This is the shaft of a 100 W servo motor, 20,000 a year, turning at up to 5,000 rpm and giving 0.95 N m at peak. From the mounting face, positive outward, it must end at +25 mm as a plain 8 h6 journal for a clamp coupling, pass a 10.6 mm opening that ends at +2.5, and carry a bearing of 10 mm bore from -6.5 to -1.5, a pressed rotor pack of 10 mm bore from -52.5 to -9.5, a bearing of 6 mm bore from -67 to -61, and behind it an encoder hub of 5 mm bore with an M3 screw at -71.5 to lock it, with nothing beyond -76. The load is 68 N across at +20 and 54 N along the shaft either way; the front bearing is fitted from the output end.

The diameters step down both ways from a 12 mm collar, so the front bearing slides on from the output end and everything else from the tail. The collar stops the rotor pack on one side and the bearing on the other. A 9 mm shoulder seats the rear bearing.

C45 is ample. At the 7.8 mm neck beside the output journal, the side load gives 68 x 17.7 / 46.6 = 26 MPa. That neck, with a 0.4 mm root radius, lets the grinding wheel run out, as do 0.2 mm undercuts at the bearing and rotor shoulders.

The 10 mm section continues to just below the end of the opening, keeping the gap there at 0.3 mm. Rotor seat and tail are 0.015 mm over size for pressing, the bearing seats 0.002 mm. A flat 5 mm long on the tail takes the hub's screw. The shaft is turned, then ground between the centre holes in its ends, so all seats share one axis.

The model, in OpenSCAD:

```openscad
// Shaft.

$fn = 96;
eps = 0.01;

COVER_H = 29;
BAND_H = 4.5;
FRAME_H = 57;
FLANGE_H = 5;
Z_FRAME = COVER_H + BAND_H;
Z_FLANGE = Z_FRAME + FRAME_H;
Z_FACE = Z_FLANGE + FLANGE_H;
PILOT_H = 2.5;
SHAFT_D = 8;  // 8 h6, for a clamp coupling
SHAFT_OUT = 25;
COLLAR_SINK = 0.2;
// centre hole DIN 332 A1.6
CENTRE_D = 1.6;
CENTRE_MOUTH = 3.35;
CENTRE_DEPTH = 3.5;
CHAMFER = 0.3;
SHEET = 0.35;  // electrical steel M270-35A, sold with its insulating coat
SHEETS = 100;
STACK = SHEET * SHEETS;  // the die gauges the strip and stacks to this height within half a sheet
Z_STACK = 47;
ROW_L = 19;
CORE_BORE = 10;
CORE_PRESS = 0.015;
BALANCE_T = 2.5;
Z_ROWS = [Z_STACK + STACK / 2 - ROW_L, Z_STACK + STACK / 2];
Z_BALANCE = [Z_ROWS[0] - BALANCE_T, Z_ROWS[1] + ROW_L];
FRONT_BORE = 10;
REAR_BORE = 6;
REAR_W = 6;
BEARING_PRESS = 0.002;
Z_FRONT_BEARING = 89;
Z_REAR_BEARING = 28.5;
COLLAR_D = 12;
SHOULDER_D = 9;
SEAT_LEAD = 1.5;
UNDERCUT_W = 1;
UNDERCUT = 0.2;
TAIL_D = 5;
TAIL_PRESS = 0.015;
TAIL_FLAT = 0.5;
FLAT_L = 5;
Z_TAIL = 21;
// centre hole DIN 332 A1
TAIL_CENTRE_D = 1;
TAIL_CENTRE_MOUTH = 2.1;
TAIL_CENTRE_DEPTH = 2.2;
Z_TAIL_ROOT = Z_REAR_BEARING + CHAMFER;  // inside the bearing, so that the encoder's hub seats on the inner ring
// wheel relief at the output end's root
SHAFT_ROOT_R = 0.4;
NECK = 0.1;
NECK_W = 0.8;
NECK_RAMP = 0.3;
Z_RETAINER = Z_REAR_BEARING + REAR_W;

tip = Z_FACE + SHAFT_OUT;
length = tip - Z_TAIL;

// Relief groove beside a shoulder at z: below it (way = 1) or above it (way = -1).
function undercut(r, z, way) =
    way > 0
    ? [[r, z - UNDERCUT_W], [r - UNDERCUT, z - UNDERCUT_W], [r - UNDERCUT, z]]
    : [[r - UNDERCUT, z], [r - UNDERCUT, z + UNDERCUT_W], [r, z + UNDERCUT_W]];

// The shaft's half section (r, z), from its tail at z = 0 to its tip.
module shaft_profile() {
    tail = (TAIL_D + TAIL_PRESS) / 2;
    rear = (REAR_BORE + BEARING_PRESS) / 2;
    seat = (CORE_BORE + CORE_PRESS) / 2;
    front = (FRONT_BORE + BEARING_PRESS) / 2;
    shoulder = Z_RETAINER;
    lead = Z_BALANCE[0] - SEAT_LEAD;
    collar = Z_BALANCE[1] + BALANCE_T;
    step = Z_FACE + PILOT_H - COLLAR_SINK;
    neck = SHAFT_D / 2 - NECK;

    translate([0, -Z_TAIL])
        polygon([
            [0, Z_TAIL],
            [tail - CHAMFER, Z_TAIL],
            [tail, Z_TAIL + CHAMFER],
            [tail, Z_TAIL_ROOT],
            [rear - UNDERCUT, Z_TAIL_ROOT],
            [rear, Z_TAIL_ROOT + 2 * UNDERCUT],
            each undercut(rear, shoulder, 1),
            [SHOULDER_D / 2, shoulder],
            [SHOULDER_D / 2, lead],
            [seat - CHAMFER, lead],
            [seat, lead + 3 * CHAMFER],
            each undercut(seat, collar, 1),
            [COLLAR_D / 2, collar],
            [COLLAR_D / 2, Z_FRONT_BEARING],
            each undercut(front, Z_FRONT_BEARING, -1),
            [front, step - CHAMFER],
            [front - CHAMFER, step],
            for (a = [270 : -7.5 : 180])
                [neck + SHAFT_ROOT_R * (1 + cos(a)), step + SHAFT_ROOT_R * (1 + sin(a))],
            [neck, step + NECK_W - NECK_RAMP],
            [SHAFT_D / 2, step + NECK_W],
            [SHAFT_D / 2, tip - CHAMFER],
            [SHAFT_D / 2 - CHAMFER, tip],
            [0, tip]
        ]);
}

// Centre hole with a 60 degree mouth, going up from z = 0.
module centre_hole(d, mouth, depth) {
    rotate_extrude()
        polygon([
            [0, -eps],
            [mouth / 2, -eps],
            [mouth / 2, 0],
            [d / 2, (mouth - d) / 2 / tan(30)],
            [d / 2, depth],
            [0, depth]
        ]);
}

difference() {
    rotate_extrude() shaft_profile();

    translate([0, 0, length])
        mirror([0, 0, 1])
            centre_hole(CENTRE_D, CENTRE_MOUTH, CENTRE_DEPTH);
    centre_hole(TAIL_CENTRE_D, TAIL_CENTRE_MOUTH, TAIL_CENTRE_DEPTH);

    // for the encoder hub's set screw
    translate([TAIL_D / 2 - TAIL_FLAT, -TAIL_D / 2, -eps])
        cube([TAIL_D, TAIL_D, FLAT_L + eps]);
}
```
